Part: the fixed frame on which the door of the saw's electrical console seals and locks.

Take x from the inside of the console's left wall and z from the console's underside. The side walls are 440 mm apart, and the sheet above starts at z = 429. Your front face is flush with the walls' front edges.

- The switchgear, ready wired on a plate at x = 28 to 412 and z = 25 to 402, must pass straight in.
- The door's rim presses on a 10 mm wide sponge strip on your part, with its outer edge at x = 0 and 440, z = 3 and 426.
- The lock's cam turns about x = 380, z = 199. Shut, it reaches right to x = 428, 2.2 mm behind your front face.

The door hangs on the side wall; you carry the lock's pull and the seal's push. Coolant splashes outside. 400 a year.

This part is a flat seat for the seal, with an opening for the switchgear. I cut it in one piece from 2 mm DC01 sheet by laser and weld it into the console. Four separate strips would put joints under the sponge.

- **Outside 440 x 429 mm.** It fills the space between the walls and below the sheet above.
- **Opening 394 x 385 mm**, from x = 23 to 417 and z = 23 to 408. The switchgear plate passes with 5 mm at each side, 2 mm below and 6 mm above.
- **Rim 23 mm wide, 21 mm at the top.** The 10 mm sponge strip lies fully on metal all round. On the right the cam reaches 428 - 417 = 11 mm behind the rim.
- **Thickness 2 mm.** The cam's face runs 2.2 mm behind the front, so it slips behind the sheet with 0.2 mm to spare. Sheet of 2.5 mm would block it.

The opening's corners have a radius of 5 mm.

The part in FreeCAD (millimetres):

```python
"""Console front, drawn in the saw's coordinates: the brief's x = 0 is x = -778 here, its z = 0 is z = 62, and the front face lies at y = -340."""

import FreeCAD as App
import Part
from FreeCAD import Vector

CONSOLE_X, CONSOLE_Y, CONSOLE_Z, SKIN = (-780, -336), (-340, -170), (62, 719), 2
CONSOLE_IN = (CONSOLE_X[0] + SKIN, CONSOLE_X[1] - SKIN)
DOOR_Z = (65, 488)


def block(x, y, z):
    return Part.makeBox(x[1] - x[0], y[1] - y[0], z[1] - z[0], Vector(x[0], y[0], z[0]))


APRON_Z = DOOR_Z[1] + 3

y = (CONSOLE_Y[0], CONSOLE_Y[0] + SKIN)
piece = block(CONSOLE_IN, y, (CONSOLE_Z[0], APRON_Z))
opening = block((CONSOLE_X[0] + 25, CONSOLE_X[1] - 25), y, (DOOR_Z[0] + 20, DOOR_Z[1] - 18))
corners = [e for e in opening.Edges if abs(e.Vertexes[0].Y - e.Vertexes[1].Y) > SKIN / 2]
piece = piece.cut(opening.makeFillet(5, corners))

result = piece
Part.show(result)
```
